Inside a roller, two steel stubs meet end to end and must act as one beam. Measured from the face where they meet, each stub has a 10 mm socket, 11.2 mm deep, and is held by its fork 17.6 mm away. A bearing on each stub, centred 12.5 mm from the meeting face, loads it with 490 N when the wheel's full load stands over the roller's middle; with the load at the roller's end, 1,670 N press inward on one stub and 690 N outward on the other. The forks are pushed together by hand press, one or two joints at a time, so the part must find its way in before it grips. 18,000 a year, out of sight between two sealed bearings.

A plain pin in both sockets is enough. Even if the forks held the stubs without any stiffness, the bending at the joint would be 490 N × 5.1 mm = 2.5 N m. On a 10 mm pin that is 25 MPa; an end load adds 4 MPa of shear.

The harder task is assembly. A pin that was tight all along would have to be forced 11 mm into each socket. So only the middle 6 mm is tight, at 10.02 mm over its zinc. The rest, 8 mm on each side, is 9.98 mm and slides. Each socket is lined up by this pilot, and grips only over the last 3 mm of the stroke.

The pin is 22 mm long, 0.2 mm short of each socket's floor, so that the stubs can close up. Both ends have a 0.4 mm chamfer. It is cut from 23MnB4 wire in a header, hardened, ground 0.01 mm under the diameters above, and zinc plated 5 µm thick, which brings it up to them. Ground to full size, it would come out of the bath with half the pilot's play gone and a press of 0.03 mm instead of 0.02 mm.

The part in CadQuery (millimetres):

```python
"""B large axle. Joins the stubs of two forks into one beam inside the roller."""

import cadquery as cq

LEAD = 0.4  # lead-in chamfer of the pin's ends
JOURNAL_PLAY = 0.02
SOCKET_D, SOCKET_DEPTH, LARGE_LAND, LARGE_PRESS = 10, 11.2, 3, 0.02

LARGE_END = SOCKET_DEPTH - 0.2

land = cq.Workplane("XY").cylinder(2 * LARGE_LAND, (SOCKET_D + LARGE_PRESS) / 2)

result = (
    cq.Workplane("XY")
    .cylinder(2 * LARGE_END, (SOCKET_D - JOURNAL_PLAY) / 2)
    .faces("<Z or >Z")
    .edges()
    .chamfer(LEAD)
    .union(land)
)
```
